A depth camera sits behind a dark pane in a robot's wall. One of its three apertures emits infrared, the others receive it. Light that reflects between camera and pane would blind it, so the space between them needs a barrier.

- Camera face: 68 × 23 mm with 6 mm corner radii; its middle is the datum.
- Apertures: 9 mm across, at x = −20, 0 and 20 on the centre line.
- The pane is parallel to the face, 2 mm away, and covers all of it.
- Sight lines spread up to 40 degrees from each aperture's axis and must stay free.

The camera is pushed toward the pane at assembly and comes off again for service, so the barrier should stay on the camera and must not push it out of line. Each robot has two cameras: 600 a year.

Black foam blocks the light and gives way when the camera is pushed home. I choose 3 mm self-adhesive sheet for the 2 mm gap: squeezed by a third, it touches the pane all over yet presses only lightly on the camera. It sticks to the camera's face and comes away with it.

Each aperture gets its own hole, since one common opening would let the emitter's light cross to the receivers. A ray at 40 degrees from the aperture's edge moves 2 × tan 40° = 1.7 mm sideways before it meets the pane. The holes are therefore 2 mm larger in radius than the apertures, 13 mm across. At 20 mm pitch, 7 mm of foam remains between neighbours.

The outline is a 60 × 20 mm slot shape, which leaves 3.5 mm round the outer holes and stays within the camera's face. It is laser cut and symmetrical, so it can't be stuck on the wrong way round.

CAD program (FreeCAD, mm):

```python
"""Light seal. Black foam, stuck on a depth camera: no light passes from its emitter to its lenses behind the pane"""

import FreeCAD as App
import Part
from FreeCAD import Vector

APERTURES = [(x, 0) for x in (-20, 0, 20)]
APERTURE_D = 9
CAMERA_GAP, LIGHT_SEAL, LIGHT_SEAL_T = 2, (60, 20), 3  # the foam is squeezed by a third between camera and pane


def slot(length, w):
    r = w / 2
    x = length / 2 - r
    return Part.Face(Part.Wire([
        Part.LineSegment(Vector(-x, -r, 0), Vector(x, -r, 0)).toShape(),
        Part.Arc(Vector(x, -r, 0), Vector(x + r, 0, 0), Vector(x, r, 0)).toShape(),
        Part.LineSegment(Vector(x, r, 0), Vector(-x, r, 0)).toShape(),
        Part.Arc(Vector(-x, r, 0), Vector(-x - r, 0, 0), Vector(-x, -r, 0)).toShape(),
    ]))


p = slot(*LIGHT_SEAL).extrude(Vector(0, 0, LIGHT_SEAL_T))
for x, y in APERTURES:
    p = p.cut(Part.makeCylinder(APERTURE_D / 2 + CAMERA_GAP, LIGHT_SEAL_T + 2, Vector(x, y, -1)))

result = p
Part.show(result)
```
